This is the roof of an outdoor steel meter box. It keeps rain out and carries an optional conduit hub. Heights are from the box's underside, depths from the inside of its back wall, in mm.

- The side walls are 304 apart outside, end at height 432 and reach depth 128. From depth 114.5 on they are 298 apart, for the flanges of the front cover. Their top front corners are cut off on a slant, from height 405 at the front to depth 118 at the top, so that the cover can swing in.
- The back wall's outer face is at depth -1.5. A dimple on its centre line, at height 423, stands out to -3.
- A 1.5 thick front cover lies against the walls' front edges and must tuck in under the roof.
- Hub: 60 opening at depth 45, on the centre line, with M6 threads 62 across by 50 deep around it.
- Without a hub, a hollow lid covers opening and threads. Its rim rests on the roof and is 85 x 74 inside.
- Water on the roof must not run into the opening.
- It never has to come off; 20,000 a year.

The roof has to shed water outside the walls, so it is a shallow tray turned over them. It is pressed from the box's 1.5 mm galvanised steel: notched blank, one forming stroke, then trimming and piercing.

The skirt is 17 mm deep and laps the walls by 14 mm. It clears each side by 0.3 mm, close enough for two spot welds a side, and meets the dimple at the back. In front it stands 2.5 mm ahead of the walls, room for the 1.5 mm cover.

The corners are closed for 4.5 mm, which is 1.5 mm below the tops of the walls, so rain can't run over those. In front, where the walls' corners are cut off, the cover's flanges have to keep it out.

The hub opening sits on a raised seat, 84.2 x 73.2 mm at its foot with the bend there (83 x 72 without) and 2.5 mm high. Water passes round it, and the lid's rim drops over it with 0.4 mm to spare a side. Four 8.7 mm holes take clinch nuts, as the sheet can't hold M6 threads.

The model, in build123d:

```python
"""Cap, upside down: Z runs down from the roof's flat at height 435, and depth runs along -Y from the inside of the back wall."""

from build123d import *

T, BEND_R = 1.5, 1.5
WIDTH = 304
NEST = 0.3  # play on each side wall
SKIRT, CAP_FRONT, CAP_BACK = 17, 132, 3 * T  # the cover has 2.5 behind the front skirt
SEAM, SEAM_FROM = 1.5, 4.5  # the corners are closed down past the top of the walls
WELD_D, WELD_DENT, CAP_WELDS, CAP_WELD_DOWN = 4, 0.2, (12, 95), 10
HUB_D, HUB_AT, PLATFORM, PLATFORM_R, PLATFORM_H = 60, 45, (83, 72), 8, 2.5  # the hub's seat stands above the water on the roof
HUB_NUTS = [(x, y - HUB_AT) for x in (-31, 31) for y in (-25, 25)]
CLINCH_HOLE = 8.7
CAP_HALF = WIDTH / 2 + NEST + T
UP = (Align.CENTER, Align.CENTER, Align.MIN)
FLIP = Rot(180, 0, 0)


def rectangle(x0, x1, y0, y1):
    return [(x0, y0), (x1, y0), (x1, y1), (x0, y1)]


def cap_outside(height):
    """Lies on its top, skirts up."""
    with BuildPart() as outside:
        with Locations((0, (CAP_BACK - CAP_FRONT) / 2)):
            Box(2 * CAP_HALF, CAP_FRONT + CAP_BACK, height, align=UP)
        fillet(outside.edges().group_by(Axis.Z)[0] + outside.edges().filter_by(Axis.Z), BEND_R + T)
        with BuildSketch(Pos(0, -HUB_AT) * FLIP):
            RectangleRounded(*PLATFORM, PLATFORM_R)
        extrude(amount=PLATFORM_H, taper=45)
        fillet(outside.edges().group_by(Axis.Z)[0], BEND_R + T)
        fillet(outside.faces().filter_by(Plane.XY).sort_by(Axis.Z)[1].inner_wires()[0].edges(), BEND_R)
    return outside.part


SEAMS = [rectangle(y, y + SEAM, SEAM_FROM, SKIRT) for y in (BEND_R + T - CAP_FRONT, CAP_BACK - BEND_R - T - SEAM)]

with BuildPart() as cap:
    add(cap_outside(SKIRT))
    offset(amount=-T, openings=cap.faces().sort_by(Axis.Z)[-1])
    with BuildSketch(Plane.YZ):
        for seam in SEAMS:
            Polygon(*seam, align=None)
    extrude(amount=WIDTH, both=True, mode=Mode.SUBTRACT)
    with Locations((0, -HUB_AT)):
        Hole(HUB_D / 2)
    with Locations(*HUB_NUTS):
        Hole(CLINCH_HOLE / 2)
    with Locations(*[(x, -depth, CAP_WELD_DOWN) for x in (-CAP_HALF, CAP_HALF) for depth in CAP_WELDS]):
        Cylinder(WELD_D / 2, 2 * WELD_DENT, rotation=(0, 90, 0), mode=Mode.SUBTRACT)

result = cap.part
```
